Close the battery opening low on the back of a lobby robot. The body is a painted nylon moulding that grows by up to 0.8 % in humid air; whatever closes the opening must neither buckle nor pull at its fixings.

All sizes are from the middle of the opening, in the plane of its flat seat.
- Opening: 284 wide, 100 high.
- Flat seat round it: 299 x 129, corner radius 13.5.
- Four M4 threaded inserts at ±120 across and ±56.5 up.

Staff take it off with a hex key to change the battery, holding it by its rim. Shoes and cleaning machines knock against it. It should match the white body. One per robot, 150 robots a year.

A flat plate is enough, since the seat is flat. Aluminium 5052 sheet, 2 mm thick, is laser-cut and powder-coated to match the body. It does not swell, so the fixings have to let the nylon move beneath it.

The inserts lie 133 from the middle, and 0.8 % of that is 1.1 mm. Each screw therefore sits in a slot 7 long and 4.5 wide that points to the middle. An M4 screw can move 1.5 either way along it, while the slots' different directions still keep the door in place. The head of a button screw, 7.6 across, covers the slot while the screw is in its middle.

The plate is 296 x 126 with 12 mm corners. That leaves 1.5 all round inside the seat and covers the opening by 6 at the sides and 13 above and below, where the inserts are. After cutting, the rim is broken by 0.3 on both faces, because hands hold it there.

The model, in CadQuery:

```python
"""Battery door."""

import math
import cadquery as cq

COVER_SLOT = 7  # the screws sit in slots that point to the middle; 0.8 % of swell moves each by 1.1
HATCH_T = 2
DOOR = (296, 126)
DOOR_R = 12
DOOR_BOLTS = (240, 113)
CLEARANCE = {3: 3.4, 4: 4.5, 5: 5.5, 6: 6.6}


def grid(across, along, at=(0, 0)):
    """The four corners of a bolt pattern."""
    return [(at[0] + i * across / 2, at[1] + j * along / 2) for i in (1, -1) for j in (1, -1)]


def cover_slots(bolts):
    slots = cq.Workplane("XY")
    for x, y in grid(*bolts):
        slot = (
            cq.Workplane("XY")
            .center(x, y)
            .slot2D(COVER_SLOT, CLEARANCE[4], math.degrees(math.atan2(y, x)))
            .extrude(HATCH_T)
        )
        slots = slots.add(slot)
    return slots.combine()


result = (
    cq.Workplane("XY")
    .rect(*DOOR)
    .extrude(HATCH_T)
    .edges("|Z")
    .fillet(DOOR_R)
    .cut(cover_slots(DOOR_BOLTS))
)
```
